A flat motor in a wearable hip drive needs a hub to carry its magnet ring on the shaft. Heights z run along the shaft.

Requirements:
- Magnet ring: bore 51 mm, 17 mm long, z −43.5 to −26.5, slid on from the low end. It runs 0.6 mm inside the stator.
- Shaft: 10 mm, with a 3 × 3 × 8 key centred at z −31. Spacer rings touch the hub at z −35 and −27.
- A fixed bearing boss, 45 mm across, reaches up to z −36 from below. Another, 25 mm across, reaches down to z −26 from above, out of a wall at z −21.5.
- Peak torque 1.7 N m, at up to 1,200 rpm, reversing with each step the wearer takes. Low inertia matters, because he turns the motor by walking when it is off.
- 200 needed a year.

The lower bearing boss stands inside the magnet ring, so the hub is a cup: an 8 mm web on the shaft and a 2 mm rim that reaches back over the boss with 1 mm of air all round.

It is turned from 6061-T6. Rim and bore are cut in one chucking, because any error between them comes straight off the 0.6 mm air gap. A shoulder 2 mm high at the rim's upper end stops the magnet ring at its height, and 0.015 mm a side is left for adhesive.

The web is as long as the key. At 1.7 N m the key pushes with 340 N on 1.2 × 5 mm of flank, 57 MPa, which the aluminium bears. Six 11 mm holes on a 31 mm circle take 12 g out of the web and leave 4.5 mm between them. The keyway lies between two holes.

The model, in CadQuery:

```python
"""Rotor hub."""

import cadquery as cq

WALL = 2
TIGHT = 0.02
ROTOR_BEARING = (10, 19, 5)
STACK = 13
ROTOR_BORE = 51
STATOR_Z = -41.5
HUB_Z, HUB_HOLES = (-35, -27), (6, 11, 15.5)  # the rotor's web; count, size and circle radius of its holes
KEY = (3, 8)  # DIN 6885 A 3 x 3 x 8
EDGE = 0.4

SHAFT_R = ROTOR_BEARING[0] / 2
MAGNETS_Z, RIM_R = (STATOR_Z - 2, STATOR_Z + STACK + 2), ROTOR_BORE / 2
BORE_R, SEAT_R = SHAFT_R - TIGHT / 2, RIM_R - 0.015
ROTOR_HUB = [
    (BORE_R, HUB_Z[0] + EDGE),
    (BORE_R + EDGE, HUB_Z[0]),
    (RIM_R - WALL, HUB_Z[0]),
    (RIM_R - WALL, MAGNETS_Z[0]),
    (SEAT_R - EDGE, MAGNETS_Z[0]),
    (SEAT_R, MAGNETS_Z[0] + EDGE),
    (SEAT_R, MAGNETS_Z[1]),
    (RIM_R + WALL, MAGNETS_Z[1]),
    (RIM_R + WALL, MAGNETS_Z[1] + 1.5),
    (RIM_R - WALL, MAGNETS_Z[1] + 1.5),
    (RIM_R - WALL, HUB_Z[1]),
    (BORE_R + EDGE, HUB_Z[1]),
    (BORE_R, HUB_Z[1] - EDGE),
]
KEYWAY = 1.4

count, size, radius = HUB_HOLES
web = cq.Workplane("XY", origin=(0, 0, HUB_Z[0]))
holes = web.polarArray(radius, 30, 360, count).circle(size / 2).extrude(HUB_Z[1] - HUB_Z[0])
keyway = web.box(SHAFT_R + KEYWAY, KEY[0], HUB_Z[1] - HUB_Z[0], centered=(False, True, False))

hub = (
    cq.Workplane("XZ")
    .polyline(ROTOR_HUB)
    .close()
    .revolve(360, (0, 0), (0, 1))
    .cut(holes)
    .cut(keyway)
)

result = hub
```
